A helicopter's lower swash ring may rise and tilt but must not turn. A 4 mm stainless pin sticks out from it, through an upright slot in a fixed aluminium guide. This part runs between pin and slot.

- The slot is 6.7 mm wide, in a guide 6 mm thick, and open at the top. The guide's middle is 80 mm from the mast.
- Where it passes the guide, the pin moves 17 mm down and 22 mm up, and it tips up to 10 degrees from level. As it tips, it slides about 1.2 mm lengthwise through the guide.
- Bearing drag, taken as 1 N m, presses the part sideways with 12.5 N.
- The part must stay in the guide by itself; the pin has no head.
- No grease, because of dust.

Make 40 a year.

Dry running against aluminium and steel points to acetal, and the round shape to the lathe.

It is a small spool. The tread is 6.5 mm across, which leaves 0.2 mm in the slot: free to roll, with little lost motion. A flange at each end, 9 mm across and 1.5 mm thick, keeps the spool in the guide, so the headless pin can slide through it. The spool goes in from the slot's open top before the pin is fitted.

The flanges stand 8 mm apart round a 6 mm guide. That 1 mm on each side is for the tipping: at 10 degrees the flanges lean in. Their top and bottom edges lean furthest, but those face the open slot. A flange can touch the guide only beside the tread, up to √(4.5² − 3.25²) = 3.1 mm above or below the pin's middle, and there it leans in by 3.1 × sin 10° = 0.5 mm. That leaves about 0.4 mm on each side.

The 4.1 mm bore lets the spool turn and slide on the pin. At 11 mm long it spreads the 12.5 N over 11 × 4 = 44 mm², or 0.3 MPa.

The model, in CadQuery:

```python
"""Guide roller."""

import cadquery as cq

GUIDE_T = 6
GUIDE_PIN_D = 4
ROLLER_D = 6.5

ROLLER_HALF = GUIDE_T / 2 + 1
GUIDE_ROLLER = [(GUIDE_PIN_D / 2 + 0.05, -ROLLER_HALF - 1.5), (4.5, -ROLLER_HALF - 1.5), (4.5, -ROLLER_HALF), (ROLLER_D / 2, -ROLLER_HALF), (ROLLER_D / 2, ROLLER_HALF),
                (4.5, ROLLER_HALF), (4.5, ROLLER_HALF + 1.5), (GUIDE_PIN_D / 2 + 0.05, ROLLER_HALF + 1.5)]

roller = (
    cq.Workplane("XZ")
    .polyline(GUIDE_ROLLER)
    .close()
    .revolve(360, (0, 0, 0), (0, 1, 0))
    .faces("<Z or >Z")
    .edges(cq.selectors.RadiusNthSelector(-1))
    .chamfer(0.3)
)

result = roller
```
